We need the moving half of a cabinet door's hinge, two per door, so 3,000 a year. It joins the door's steel plate to a 3.94 mm vertical pin, and rests on a 0.8 mm washer over the fixed half.

Take the pin's axis as datum. The plate's front face is 35.8 mm behind it. The plate is 1.21 mm thick and 373 mm high, and at the hinges it runs at least from 9 mm left of the axis to 361 mm right. A plastic cover encloses the space in front, and its inside comes within 5.8 mm ahead of the axis.

The door weighs about 2.8 kg. Pushed past its stop, it loads the lower pin with 180 N across. Shut, a magnet 349 mm right of the axis holds it against foam that pushes with 22 N. The plate must squeeze that foam evenly by 3 mm. Buffer and ethanol get on it.

The plate needs stiffening as well as hanging. Held only at hinge and magnet, the bare sheet would bow by about 5 x 22 x 349³/(384 x 210,000 x 55) = 1 mm, a third of the foam's squeeze. So the leaf runs on across the door as an angle 362 mm long, with a 24 mm leg spot welded to the plate and a 20 mm leg standing forward as a rib.

At the hinge end the rib grows into a tapered lug, 24 mm wide at its root, with an eye of 5 mm radius. That leaves 0.8 mm to the cover.

Laser-cut and bent DC01 does this in one piece. At 2.66 mm thick, even if one leaf carried the whole door on a strip only 24 mm wide, the stress would be 28 N x 36/(24 x 2.66²/6) = 36 MPa. The 180 N acts in the sheet's own plane and adds about 180 x 17/(2.66 x 24²/6) = 12 MPa. The 4 mm pin hole is reamed in a jig. Black powder coat protects the steel, but the hole is plugged for it and greased instead: a coat of 0.06 mm would narrow it to 3.88 mm, too tight for the pin.

The part in CadQuery (millimetres):

```python
"""Door leaf, as it stands in the shut door: x to the right, y to the back, z up.

The pin's axis is at PIVOT, not at the origin; z = 0 is the underside of the fixed half's lug, which is THICK too.
"""

import cadquery as cq

T = 1.21
THICK = 2.66
GAP = 7
PIVOT = (-176, -44)
PIN_D = 4
LEAF_R = 5
WASHER = 0.8
RIB = (20, 24)  # the door's leaves run on across it as ribs

(x, y), r, back, z = PIVOT, LEAF_R, -GAP - T, THICK + WASHER

rib = (
    cq.Workplane("YZ", origin=(x - r, 0, 0))
    .polyline([
        (back - RIB[0], z),
        (back, z),
        (back, z + RIB[1]),
        (back - THICK, z + RIB[1]),
        (back - THICK, z + THICK),
        (back - RIB[0], z + THICK),
    ])
    .close()
    .extrude(2 * (r - x))
)
rib = rib.edges(cq.selectors.NearestToPointSelector((0, back, z))).fillet(2 * THICK)
rib = rib.edges(cq.selectors.NearestToPointSelector((0, back - THICK, z + THICK))).fillet(THICK)

lug = (
    cq.Workplane("XY", origin=(0, 0, z))
    .moveTo(x - r, y)
    .threePointArc((x, y - r), (x + r, y))
    .lineTo(x + 19, back - RIB[0])
    .lineTo(x - r, back - RIB[0])
    .close()
    .moveTo(x, y)
    .circle(PIN_D / 2)
    .extrude(THICK)
)

result = rib.union(lug)
```
